A network jack is held in its panel by a fixed hook on one side and by this piece on the other, which must hold 25 N of cable pull and let go under a finger's 25 N. Take x outward from the jack's side face and z back from its front: the panel is 1.5 mm sheet at z 8.2 to 9.7, its edge stands at x 3.3, and the jack rocks in from behind about the far hook. The piece mounts on the jack's metal rear wall, x 0.34 to 1.4, in a notch 9.7 wide whose floor is at z 18.5; a terminal block closes over it at z 19.6, a board lies inside the wall up to z 16.7, and a metal buffer stands at x 1.1 near z 8 to 9. The yearly number is 1,000,000, for indoor use from -10 to 60 C.

The piece bends at every fitting, so it is moulded in PA6 V0. Its root is a saddle over the wall, 0.08 mm tight, and the terminal block shuts it in. Whether the barb holds 25 N needs a pull test.

The arm is 9.5 mm wide, about 1.24 mm thick and free over 9 mm down to its barb. The barb stands at x 4.35, so it bends 1.05 mm to pass the edge. At 3,000 MPa that takes 3,000 x 9.5 x 1.24³ / (4 x 9³) = 19 N/mm, or 20 N dry, and less when the nylon is damp. Strain is about 2.4 %.

The arm's outer face stands at x 3.6, so the panel keeps it 0.3 mm bent and the jack doesn't rattle. The tip leans inward with a 42 degree lead-in, because the edge arrives swinging. Between arm and buffer there is 1.3 mm, enough for the barb to clear.

The model, in CadQuery:

```python
"""Panel latch.

Here x = 0 is the jack's middle, 8 mm inside its side face, and the latch lies toward -x:
the brief's x 3.6 is -11.6 here. z is the brief's.
"""

import math
import cadquery as cq

PLAY = 0.05
CLICK = 0.2
REAR_AT = -0.7
REAR_X = 8.7
RIM_Z = 19.6
HOOK_Z1 = 8
SEAT_X = 7.6
SADDLE_Z = 18.5
BOARD_Z = 15.1
BOARD_T = 1.6
BOARD_TOP = BOARD_Z + BOARD_T
LATCH_X, LATCH_T, LATCH_Y, LATCH_TIP, LATCH_BARB = -11.6, 1.15, 4.75, 4.6, 0.75
LATCH_ROOT = 17
LATCH_LEG = 0.9
LATCH_LEAN = 0.45
LATCH_TAPER = 0.12
LATCH_CREST = HOOK_Z1 - 0.6
LATCH_NOSE, LATCH_NOSE_R, LATCH_LEAD, LATCH_LEAD_ANGLE = -9.95, 0.25, 1.4, 42
PINCH_X0, PINCH_X1 = REAR_AT - REAR_X + 0.04, REAR_AT - SEAT_X - 0.08  # the saddle is 0.08 tight on the wall


def outline(points):
    """A closed outline; a point's third number rounds it."""
    corners = [p[:2] for p in points]
    sketch = cq.Sketch().polygon(corners + corners[:1])
    for p in points:
        if len(p) == 3:
            corner = cq.selectors.NearestToPointSelector((p[0], p[1], 0))
            sketch = sketch.reset().vertices(corner).fillet(p[2])
    return sketch.reset()


def both_sides(half):
    """An outline from its half, mirrored in the first coordinate."""
    return half + [(-p[0], *p[1:]) for p in reversed(half)]


def slope(run, angle):
    return run * math.tan(math.radians(angle))


def on_lead(rise):
    return LATCH_NOSE - 2 * LATCH_NOSE_R - slope(rise, LATCH_LEAD_ANGLE), LATCH_TIP + rise


outside, inside, back, heel = PINCH_X0, PINCH_X1, LATCH_X + LATCH_T, on_lead(LATCH_LEAD - 0.2)

# Arm, hanging from a saddle over the housing's wall
arm = cq.Workplane("XZ").placeSketch(outline([
    (inside + LATCH_LEG, BOARD_TOP + CLICK), (inside + LATCH_LEG, RIM_Z), (LATCH_X + LATCH_LEAN, RIM_Z, 1.6), (LATCH_X, HOOK_Z1),
    heel, (*on_lead(0), LATCH_NOSE_R), (LATCH_NOSE, LATCH_TIP, LATCH_NOSE_R), (back + PLAY, LATCH_CREST, 3),
    (back + LATCH_LEAN, LATCH_ROOT, 0.4), (outside, LATCH_ROOT),
    (outside, SADDLE_Z), (inside, SADDLE_Z), (inside, LATCH_ROOT + 0.3), (inside + 0.3, BOARD_TOP + CLICK),
])).extrude(LATCH_Y, both=True)

# Barb that springs out in front of the panel
barb = cq.Workplane("XZ").placeSketch(outline([
    (LATCH_X + 0.3, HOOK_Z1), (LATCH_X - LATCH_BARB, HOOK_Z1, 0.2),
    (LATCH_X - LATCH_BARB, LATCH_CREST), on_lead(LATCH_LEAD), heel,
])).extrude(LATCH_Y - 0.4, both=True)

# Draft on the sides
sides = (
    cq.Workplane("YZ", origin=(LATCH_X - 2, 0, 0))
    .polyline(both_sides([(LATCH_Y - PLAY, LATCH_TIP), (LATCH_Y, HOOK_Z1), (LATCH_Y - LATCH_TAPER, RIM_Z)]))
    .close()
    .extrude(2 - LATCH_X)
)

result = arm.union(barb).intersect(sides)
```
